- The lower guard of one side of a 650 g quadcopter, and what it stands on.
- Datum: aircraft centre at floor level, mm.
- It hangs from seven posts that end at z = 9, each tapped M2: (111.3, 0), (111.3, ±47.5), (62.5, ±96.3), (16.4, ±63.4).
- Two propellers, radius 45, turn about (62.5, ±47.5), their blades above z = 11. They are fitted from below, with this part in place, and need open air under them.
- Their shafts end at z = 3.5 and must stay off the floor.
- The frame above ends at x = 113.8, and 51.3 from each rotor axis. This part must not meet a flat wall before that frame does.
- Load: a 10 g landing on one side, 64 N; blows from any direction.
- 800 a year, for left and right together.

Blows come from every side, so I sinter it in PA12, which is tough across its layers too. The part is symmetrical fore and aft; turned half round it serves the other side.

A band 4.6 mm wide and 3 mm thick follows the posts. Its inner edge lies 46.5 mm from the rotor axis and the 6.2 mm screw bosses reach in to 45.7 mm, so a propeller still passes up through the ring. Outside, the band ends at x = 113.6, and the bosses are trimmed to the frame's outline, so nothing stands proud of it.

Two skids reach down 6 mm to the floor. Each is an open truss with a 1.6 mm sole and a 2 mm middle strut, which saves powder and lets it give a little. The skids stand 1 mm inboard of the band, and a sloping ledge carries that overhang. The ends of the soles are rounded so that they slide over edges.

The part in build123d (millimetres):

```python
"""Guard half. The left half, in place; the right one is the same, turned half round."""

import math
from build123d import *

ROTOR_X, ROTOR_Y = 62.5, 47.5
SKID_H = 6
GUARD_T = 3
GUARD_TOP = SKID_H + GUARD_T
SIDES = (-1, 1)
CORNERS = [(-1, -1), (1, -1), (1, 1), (-1, 1)]  # rotors 1 to 4: front right, front left, rear left, rear right
ROTORS = [(sx * ROTOR_X, sy * ROTOR_Y) for sx, sy in CORNERS]
M2_PRINTED = 2.3
RING_R, RING_W = 48.8, 5
SPOKE_ANGLE = 19
NOSE_Y = 64
CORNER_R = 3
BODY_POST = (ROTOR_X - RING_R * math.cos(math.radians(SPOKE_ANGLE)), ROTOR_Y + RING_R * math.sin(math.radians(SPOKE_ANGLE)))
RAIL_X = ROTOR_X + RING_R
SIDE_POSTS = [(RAIL_X, 0)] + [(x, s * y) for s in SIDES for x, y in ((RAIL_X, ROTOR_Y), (ROTOR_X, ROTOR_Y + RING_R), BODY_POST)]
GUARD_W, GUARD_BOSS_D = 4.6, 6.2
SKID_ROOT, SKID_SOLE, SKID_WALL, SKID_STRUT, SKID_INSET = (4, 43.5), (13, 39.5), 1.6, 2, 1


def polar(r, angle, about=(0, 0)):
    return about[0] + r * math.cos(math.radians(angle)), about[1] + r * math.sin(math.radians(angle))


def corners_of(sketch):
    """The vertices of a sketch at which the outline really turns."""
    turning = []
    for vertex in sketch.vertices():
        ways = [e.tangent_at(t) for e in sketch.edges() for t in (0, 1) if (e.position_at(t) - Vector(vertex)).length < 1e-5]
        if abs(ways[0].dot(ways[1])) < 0.995:
            turning.append(vertex)
    return turning


def plate_outline(grow=0):
    with BuildSketch() as outline:
        with Locations(*ROTORS):
            Circle(RING_R + RING_W / 2 + grow)
        Rectangle(2 * (RAIL_X + RING_W / 2 + grow), 2 * ROTOR_Y)
        Rectangle(2 * ROTOR_X, 2 * (NOSE_Y + grow))
        fillet(corners_of(outline), CORNER_R)
    return outline.sketch


(root0, root1), (sole0, sole1) = SKID_ROOT, SKID_SOLE
ring = [polar(RING_R, a, (ROTOR_X, ROTOR_Y)) for a in (0, 90, 180 - SPOKE_ANGLE)]
plate = plate_outline()
with BuildPart() as guard:
    with BuildSketch(Plane.XY.offset(SKID_H)) as band:
        for s in SIDES:
            with BuildLine(mode=Mode.PRIVATE) as arc:
                ThreePointArc(*[(x, s * y) for x, y in ring])
            SlotArc(arc.edge(), GUARD_W)
        with Locations((RAIL_X, 0)):
            Rectangle(GUARD_W, 2 * ROTOR_Y)
        with Locations(*SIDE_POSTS):
            Circle(GUARD_BOSS_D / 2)
        fillet(corners_of(band), 8)
        add(plate, mode=Mode.INTERSECT)  # no boss stands proud of the plate, which so meets a wall first
    extrude(amount=GUARD_T)
    with BuildSketch(Plane.YZ.offset(RAIL_X - SKID_INSET)) as skids:
        Polygon((root0, SKID_H), (sole0, 0), (sole1, 0), (root1, SKID_H), align=None)
        fillet(skids.vertices().group_by(Axis.Y)[0], 2)
        middle = (sole0 + sole1) / 2
        for far, near in ((sole0, middle - SKID_STRUT / 2), (sole1 - SKID_WALL, middle + SKID_STRUT / 2)):
            lean = math.copysign(2, near - far)
            Polygon(*sorted([(far, SKID_H), (near, SKID_H)], reverse=True), *sorted([(far + lean, SKID_WALL), (near - lean, SKID_WALL)]), align=None, mode=Mode.SUBTRACT)
        mirror(about=Plane.YZ)
    extrude(amount=GUARD_W / 2, both=True)
    with BuildSketch(Plane.XZ):  # a ledge carries the skids, which stand a little inboard
        rail = RAIL_X - GUARD_W / 2
        Polygon((rail - SKID_INSET, SKID_H), (rail, SKID_H), (rail, SKID_H + 1.4 * SKID_INSET), align=None)
    extrude(amount=root1, both=True)
    with Locations(*[(x, y, GUARD_TOP) for x, y in SIDE_POSTS]):
        Hole(M2_PRINTED / 2)

result = guard.part
```
